Two aluminium plates, each 20 mm thick, meet at a right angle to form the body of a robot's handling tool. One of these parts on each side keeps that corner from folding.

Seen from the side, with x measured from the robot's flange and y from the flange's axis:
- The upright plate fills x = 0 to 20 and y = −74 to 74.
- The level plate lies on its end and fills x = 0 to 148 and y = 74 to 94.
- The plates' side edges are flush and have M8 threads at x = 10, y = −55, −10 and 35, and at y = 84, x = 40, 85 and 130.
- Load: 100 kg with its centre 292 mm from the corner gives 286 N m, so 143 N m for each side, in the plane of the part.
- Seen from the side, nothing may stand outside the rectangle that encloses both plates.
- Coolant and chips; 1200 a year.

A flat plate loaded in its own plane is the stiffest simple way to hold a corner, so this is one piece of 6 mm S235 sheet, laser-cut with no bends. It is deburred and painted, because bare S235 would rust in the coolant. The strips that lie on the plates and the spots under the screw heads are masked, because paint there would creep and slacken the screws.

It covers the side edges of both plates and the triangle between them. The slanted edge runs from the foot of the upright plate to the tip of the level one. The corner beyond it would carry almost nothing and is left off. All corners are rounded to 5 mm.

Six 9 mm holes match the M8 threads and leave 0.5 mm all round for the plates' own tolerances. The outer screws in each row are 90 mm apart, so 143 N m puts about 1.6 kN on each, which the clamped faces can hold by friction.

At the top screw of the upright row the sheet is still about 114 mm wide, and the bending stress stays under 20 MPa. The part is symmetrical through its thickness, so the same blank fits either side; half of them are masked for the left and half for the right.

The model, in build123d:

```python
"""Tool gusset."""

from functools import cache
from math import radians, tan
from types import SimpleNamespace as Sizes
from build123d import *

CLEAR = {3: 3.4, 4: 4.5, 5: 5.5, 6: 6.6, 8: 9, 10: 11, 12: 13.5, 16: 17.5, 20: 22}


def moved(points, du, dv):
    return [(u + du, v + dv, *r) for u, v, *r in points]


def rounded(points, radius):
    return [(u, v, radius) for u, v in points]


TOOL_PLATE = (178, 148, 20)
GUSSET_SHEET, GUSSET_ROWS = 6, ((-55, -10, 35), (40, 85, 130))  # screws along the upright plate from the flange's axis, and along the level plate from the flange


def outline(points):
    """A closed sketch; a third number rounds that corner."""
    with BuildSketch() as sketch:
        area = sum(a[0] * b[1] - b[0] * a[1] for a, b in zip(points, [*points[1:], points[0]]))
        Polygon(*[p[:2] for p in (points if area > 0 else points[::-1])], align=None)
        for u, v, radius in (p for p in points if len(p) == 3):
            fillet(sketch.vertices().sort_by_distance((u, v, 0))[0], radius)
    return sketch.sketch.face()


def spun(profile, plane=Plane.XY, mode=Mode.ADD):
    """Revolves a profile of (radius, height) about the plane's z."""
    revolve(plane.location * Plane.XZ.location * outline(profile), Axis(plane.origin, plane.z_dir), mode=mode)


def pad(plane, points, height, mode=Mode.ADD, draft=0):
    extrude(plane.location * outline(points), height, dir=plane.z_dir, taper=draft, mode=mode)


def boss(planes, diameter, length, mode=Mode.ADD, draft=0):
    """A round boss whose top lies in the plane."""
    for plane in planes if isinstance(planes, list) else [planes]:
        spun([(0, 0), (diameter / 2, 0), (diameter / 2 + length * tan(radians(draft)), -length), (0, -length)], plane, mode)


def pierced(sheet, flats):
    for k, x, y, diameter in sheet.holes:
        boss(Plane(flats[k].location * Pos(x, y, sheet.t)), diameter, sheet.t, Mode.SUBTRACT)


GUSSET_HOLES = [(TOOL_PLATE[2] / 2, v) for v in GUSSET_ROWS[0]] + [(u, sum(TOOL_PLATE[1:]) / 2) for u in GUSSET_ROWS[1]]
TOOL_GUSSET = Sizes(t=GUSSET_SHEET, holes=[(0, *p, CLEAR[8]) for p in GUSSET_HOLES],
                    outline=rounded(moved([(0, -TOOL_PLATE[1]), (TOOL_PLATE[2], -TOOL_PLATE[1]), (TOOL_PLATE[1], 0), TOOL_PLATE[1:], (0, TOOL_PLATE[2])], 0, TOOL_PLATE[1] / 2), 5))


def blank(sheet):
    pad(Plane.XY, sheet.outline, sheet.t)
    for window in getattr(sheet, "windows", []):
        pad(Plane.XY, window, sheet.t, Mode.SUBTRACT)
    pierced(sheet, [Plane.XY])


@cache
def make_tool_gusset():
    with BuildPart() as part:
        blank(TOOL_GUSSET)
    return part.part


result = make_tool_gusset()
```
